- Job: couple a toy's crank shaft to its last gear, and let go at 60 mN m when a child holds the legs.
- Datum: the shaft's axis and the crest face of the gear's clutch ring. Distances run away from the gear.
- The gear is PA6. Its ring lies between radii of 2.8 and 4.8 mm and has six radial notches, 0.68 mm deep and 0.83 mm wide at the floor, with 45° flanks.
- The steel shaft is 3 mm, with a knurled collar of 4.8 mm (0.15 mm more over the knurl) from 1.0 to 2.8 mm. The dog comes on from the gear's side and must turn with the shaft.
- A spring presses the gear against the dog with up to 7.5 N.
- Another gear sweeps across at 3.5 mm. Up to there the radius is free to 9 mm.
- Greased, indoors; 200,000 a year.

The dog has to grip the shaft harder than its teeth grip the gear. At slip the collar sees 60 mN m / 2.4 mm = 25 N round its edge. A 4.71 mm bore pressed over the knurl takes that, inside a hub of 8.4 mm with 1.8 mm of wall.

In front of the collar the bore narrows to 3.1 mm. This leaves a 1 mm web that lands on the collar's face, so the spring pushes the dog home and never off. The narrow bore also lets it slide freely along the shaft until it meets the knurl.

Acetal moulds the teeth accurately and slides well on PA6. There are six, 0.65 mm high with 45° flanks, on a disc of 10.4 mm that covers the gear's whole ring. The body ends at 2.8 mm, 0.7 mm short of the passing gear.

The model, in CadQuery:

```python
"""Clutch dog. It slips freely along the shaft, and is pressed home on the knurled collar, against which the spring holds it.

The shaft's axis is x, which runs away from the gear; the crest face of the gear's ring lies at x = 0.5, not at 0."""

import cadquery as cq

CLOSE_RUN = 0.1
KNURL_GRIP = 0.09
OUTPUT_X = (-2.8, -0.3)
SHAFT_D = 3
SHAFT_COLLAR = (4.8, 1.8)
CLUTCH_TEETH, CLUTCH_R, CLUTCH_H, DOG_END_X = 6, (2.8, 4.8), 0.8, 3.3

CLUTCH_X = OUTPUT_X[1] + CLUTCH_H


def clutch_teeth():
    """Radial teeth with flanks of 45 degrees, which ride over each other when the legs are held."""
    deep, half = CLUTCH_H - 0.15, 0.4
    tooth = (
        cq.Workplane("XZ", origin=(0, CLUTCH_R[0], 0))
        .polyline([(CLUTCH_X, -half - deep), (CLUTCH_X, half + deep), (CLUTCH_X - deep, half), (CLUTCH_X - deep, -half)])
        .close()
        .extrude(CLUTCH_R[0] - CLUTCH_R[1])
    )
    return [tooth.rotate((0, 0, 0), (1, 0, 0), 360 * k / CLUTCH_TEETH) for k in range(CLUTCH_TEETH)]


collar, long = SHAFT_COLLAR
dog = (
    cq.Workplane("YZ", origin=(CLUTCH_X, 0, 0))
    .circle(CLUTCH_R[1] + 0.4)
    .extrude(1.5)
    .faces(">X")
    .workplane()
    .circle((collar + 3.6) / 2)
    .extrude(DOG_END_X - CLUTCH_X - 1.5)
    .faces(">X")
    .workplane()
    .cboreHole(SHAFT_D + CLOSE_RUN, collar - KNURL_GRIP, long)
)
for tooth in clutch_teeth():
    dog = dog.union(tooth)

result = dog
```
